At the top of the stacker's mast a flat plate joins the two posts and carries a lidar in a plastic housing. We need the upright member under that plate's front, which stiffens the frame sideways and closes the housing's open back.

Measure from the truck's middle and down from the plate's underside. The housing's back is 334 wide and reaches 68 down; the beam's front face closes it. A 4 mm lamp lead passes through 85 to one side, 33 down. Two 12 mm gusset plates run back from the beam to the posts, with their outer faces 307 either side.

The posts stand 300 either side and are free for 1,310 mm below the plate. A full load on a 4% cross slope pushes their tops sideways with 1 kN. Indoors; 200 a year.

Sideways, the posts and the top frame act as a portal. Each post takes 0.5 kN over 1,310 mm, and about half of that moment, 330 Nm, arrives at the top corner. A plate on edge, 12 mm thick and 96 deep, has 18.4 cm³, or 10.7 at the holes near its ends, so it sees at most 31 MPa even without the top plate's help.

The depth comes from the housing. At 96 mm the beam reaches 28 mm below the housing's back and closes it with a margin. Its length of 614 mm ends flush with the gussets' outer faces, which gives a plain corner to weld.

It is laser-cut from S355 with all its holes, needs no machining, and is welded to the top plate and gussets before powder coating. The lamp lead has a 14 mm hole. Two 32 mm holes lie 261 either side, 28 down.

CAD program (FreeCAD, mm):

```python
"""Beam, lying on its back face. x runs across from the truck's middle, y is the height above the floor; the top plate's underside is at y = 2178."""

import FreeCAD as App
import Part
from FreeCAD import Vector

SIDES = (-1, 1)
POST_TOP = 2178
BEAM_T = 12
BEAM_HALF = 307
BEAM_LOW = 2082
BEAM_HOLE_X = 261
BEAM_HOLE_Z = 2156
BEAM_HOLE_D = 32
HEAD_LEAD = (85, 12)
BEACON_LEAD_Z = 2145


def cut_out(shape, d, points):
    holes = [Part.makeCylinder(d / 2, BEAM_T, Vector(x, y, 0)) for x, y in points]
    return shape.cut(holes)


beam = Part.makeBox(2 * BEAM_HALF, POST_TOP - BEAM_LOW, BEAM_T, Vector(-BEAM_HALF, BEAM_LOW, 0))
beam = cut_out(beam, BEAM_HOLE_D, [(s * BEAM_HOLE_X, BEAM_HOLE_Z - 6) for s in SIDES])
beam = cut_out(beam, 14, [(HEAD_LEAD[0], BEACON_LEAD_Z)])

result = beam
Part.show(result)
```
